- Job: tie a rover's two side plates together at the rear of its sheet-metal box, and carry the pivot stub of the rear bogie.
- Datum: the pivot axis on the rear panel's outer face; y across, z up. The panel is 1.5 mm thick.
- Stub: 27.85 mm spigot, four M6 on a 48 mm circle at 45°.
- Box walls: inner faces at y = ±378.5. Side plates outside them have M5 clearance holes at z = 20 and 66 and 6 mm dowel holes at z = 7 and 79, all 7.5 mm ahead of the datum.
- Floor at z = -68.5. Panel and walls meet in open corners up to z = 129, which need a backing for sealant.
- Panel holes, 4.5 mm: y = ±202, z = 8 and 42. A cable arm outside needs two more at y = 0, z = 59 and 72.
- Keep clear: gland nuts, 37 mm across, at y = ±55, z = 112.
- Load: 700 N m pitching moment and 1,400 N upward.
- Two a year, outdoors.

The pitching moment reaches the side plates as twist, 350 N m in each half. That settles the section: a 12 mm plate of 6061-T6, 146 mm high.

Four 50 mm holes save about 250 g. Beside them 96 mm of height is left, and the shear stress is 3 × 350,000 / (96 × 144) = 76 MPa, which 6061 bears.

At each end two 6 mm dowels, 72 mm apart, take the twist as 4.9 kN each. Over 13 mm of depth that presses the aluminium with 62 MPa. The M5 screws between them only clamp.

Posts 14 mm wide run from the floor to z = 135, so they back the open corners and reach 6 mm behind the panel's flanges. Their feet are rounded to sit in the floor's fold. The bar between them stops at z = 86, under the gland nuts.

The outline, holes and 28 mm stub seat are milled in one set-up from plate. The threads and the end holes follow in a jig.

The part in OpenSCAD (millimetres):

```openscad
// Rear cross member. Carries the rear bogie.
// Lies flat: x runs across, y up, z ahead. The origin is on the pivot axis in the plate's middle plane, 7.5 mm ahead of the brief's datum.

$fn = 96;

BOX_W = 760;
BOX_FLOOR = -70;
SHEET = 1.5;
SHEET_R = 1.5;
SIDE_H = 98;
SIDE_T = 15;
CROSS_T = 12;
CROSS_LOW = -60;
CROSS_HIGH = 86;
CROSS_SCREW_Z = [20, 66];
CROSS_DOWEL_Z = [7, 79];  // the dowels take the rear bogie's pitching moment
CROSS_DOWEL_DEPTH = 13;
CROSS_HOLE_Y = [145, 262];
CROSS_HOLE_D = 50;
CROSS_POST = 14;  // the posts that back the box's corners: their width,
CROSS_LAP = 6;    // and their reach behind the panels' flanges
PANEL_SCREWS = [for (y = [-202, 202], z = [8, 42]) [y, z]];
LUG = [32, SIDE_T, 30];
REAR_SEAM_Z = SIDE_H + LUG[2] + 1;
CABLE_ARM_Z = [59, 72];
STUB_SEAT = 28;
STUB_PCD = 48;
PITCH_M5 = 0.8;
CLEAR_M4 = 4.5;
CLEAR_M6 = 6.6;
PIN_PRESS = 0.02;
QUARTERS = [45, 135, 225, 315];

half = BOX_W / 2 - SHEET;
floor_y = BOX_FLOOR + SHEET;
post_fillet = 5.5;
corner_r = SHEET_R + 0.3;
eps = 0.01;

// A hole down along -z from the origin.
module drilled(d, depth) {
    translate([0, 0, -depth])
        cylinder(d = d, h = depth + eps);
}

// Blind threads, the tap drill four pitches deeper.
module tapped(m, pitch, depth) {
    drilled(m, depth);
    drilled(m - pitch, depth + 4 * pitch);
}

// Places on both end faces, each with its z pointing out of the material.
module on_ends(heights) {
    for (s = [1, -1], y = heights)
        translate([s * half, y, 0])
            rotate([0, s * 90, 0])
                children();
}

module stub_seat() {
    circle(d = STUB_SEAT);
    for (a = QUARTERS)
        rotate(a)
            translate([STUB_PCD / 2, 0])
                circle(d = CLEAR_M6);
}

// What the rounding takes off the lower right corner.
module corner_waste() {
    translate([half - corner_r, floor_y + corner_r])
        difference() {
            translate([0, -corner_r - eps])
                square(corner_r + eps);
            circle(corner_r);
        }
}

// Stands inside an end of the box, between the side plates. Wall and panel are both bedded on its end posts, from the floor up to the panel's flanges.
module outline(seam) {
    difference() {
        offset(r = -post_fillet)
            offset(delta = post_fillet)
                union() {
                    translate([-half, CROSS_LOW])
                        square([2 * half, CROSS_HIGH - CROSS_LOW]);
                    for (x = [-half, half - CROSS_POST])
                        translate([x, floor_y])
                            square([CROSS_POST, seam + CROSS_LAP - floor_y]);
                }
        corner_waste();
        mirror([1, 0]) corner_waste();
    }
}

difference() {
    linear_extrude(CROSS_T, center = true)
        difference() {
            outline(REAR_SEAM_Z);
            for (p = PANEL_SCREWS)
                translate(p) circle(d = 4);
            for (y = CROSS_HOLE_Y, s = [1, -1])
                translate([s * y, (CROSS_LOW + CROSS_HIGH) / 2])
                    circle(d = CROSS_HOLE_D);
            stub_seat();
            for (z = CABLE_ARM_Z)
                translate([0, z]) circle(d = CLEAR_M4);
        }
    on_ends(CROSS_SCREW_Z) tapped(5, PITCH_M5, 15);
    on_ends(CROSS_DOWEL_Z) drilled(6 - PIN_PRESS, CROSS_DOWEL_DEPTH + 2);
}
```
